Job: the rear board of a deep drawer. Volume: 4,500 a year, three to a chest.

Two sides, each 12 mm thick and 182 high, meet it at its ends. Their outer faces must finish 449 mm apart, because the slides outside them accept only 0.8 mm of variation a side, and nobody will trim drawers on the line.

Each side ends in seven dovetail tails at 24 mm pitch, the lowest centred 26 mm above the side's lower edge. A tail is 6 mm long, 8 mm thick from the outer face, and 11.8 mm wide at its tip, with flanks at 14 degrees.

The drawer's bottom panel, 4 mm thick, slides in underneath with its upper face 14 mm above the sides' lower edge. One 3 × 20 screw comes up through it at mid-width, 6 mm from the board's front face. Contents weighing 147 N slide against the board when the drawer is shut.

The width has to come from the machining, not from how hard someone clamps. So each end has a rebate 12 mm wide and 2 mm deep. The sides are driven home against the rebate walls, which are 425 mm apart: 425 + 2 × 12 = 449 mm.

The board is pine, 449 × 168 × 12 mm, starting 14 mm up so that the bottom panel passes beneath.

Seven sockets at each end take the tails. They're routed 8 mm deep from the front face, which is 6 mm below the rebate, and leave 4 mm of wood behind. They widen from 9 mm at the rebate to 12 mm at their floor, so the sides can't pull away forwards. The cutter leaves their inner ends round. They run past the square tails, so the tails don't bottom and surplus glue has somewhere to go.

A 2 mm pilot in the lower edge takes the screw.

CAD program (CadQuery, mm):

```python
"""Deep back."""

import cadquery as cq

CASE_W = 1140
POST = 76
STILE_W = 38
TIP_ROOM = 1
BACK_PILOT = 2
BACK_SCREW = 20
INNER_X = CASE_W / 2 - POST
BAY_W = INNER_X - STILE_W / 2
OPENING = {"Deep": 223, "Middle": 157, "Top": 131}
BOX_T = 12
BOX_UNDER = 8
BOX_OVER = 33
BOTTOM_T = 4
BOTTOM_Z = 10
TAIL_W = 12
TAIL_L = 8
TAIL_T = 8
TAIL_ANGLE = 14
TAIL_PITCH = 24
SIDE_SEAT = 2  # depth of the rebates in a drawer's back, which stop the sides and set the box's width
SLIDE_T = 13
BOX_W = BAY_W - 2 * SLIDE_T
BOX_X = (BOX_W - BOX_T) / 2
BOX_H = {size: h - BOX_UNDER - BOX_OVER for size, h in OPENING.items()}
BOX_BACK_Z = BOTTOM_Z + BOTTOM_T
SIDES = (-1, 1)
ON_YZ = (True, False, False)


def tail_zs(size):
    """Heights of the dovetails between a drawer's side and its back."""
    count = (BOX_H[size] - BOX_BACK_Z) // TAIL_PITCH
    return [(BOX_H[size] + BOX_BACK_Z) / 2 + (k - (count - 1) / 2) * TAIL_PITCH for k in range(count)]


def make_drawer_back(size):
    back = cq.Workplane("XY", origin=(0, 0, BOX_BACK_Z)).box(
        BOX_W, BOX_T, BOX_H[size] - BOX_BACK_Z, centered=ON_YZ
    )
    tails = (
        cq.Workplane("XZ", origin=(0, TAIL_L, 0))
        .pushPoints([(side * BOX_W / 2, z) for side in SIDES for z in tail_zs(size)])
        .slot2D(2 * TAIL_T + TAIL_W, TAIL_W)
        .extrude(TAIL_L, taper=TAIL_ANGLE)
    )
    # the sides are driven home against the walls of these rebates
    rebates = (
        cq.Workplane("XY")
        .pushPoints([(side * BOX_X, 0) for side in SIDES])
        .box(BOX_T, SIDE_SEAT, BOX_H[size], centered=ON_YZ)
    )
    pilot = (
        cq.Workplane("XY", origin=(0, BOX_T / 2, BOX_BACK_Z))
        .circle(BACK_PILOT / 2)
        .extrude(int(BACK_SCREW - BOTTOM_T) + TIP_ROOM)
    )
    return back.cut(tails).cut(rebates).cut(pilot)


result = make_drawer_back("Deep")
```
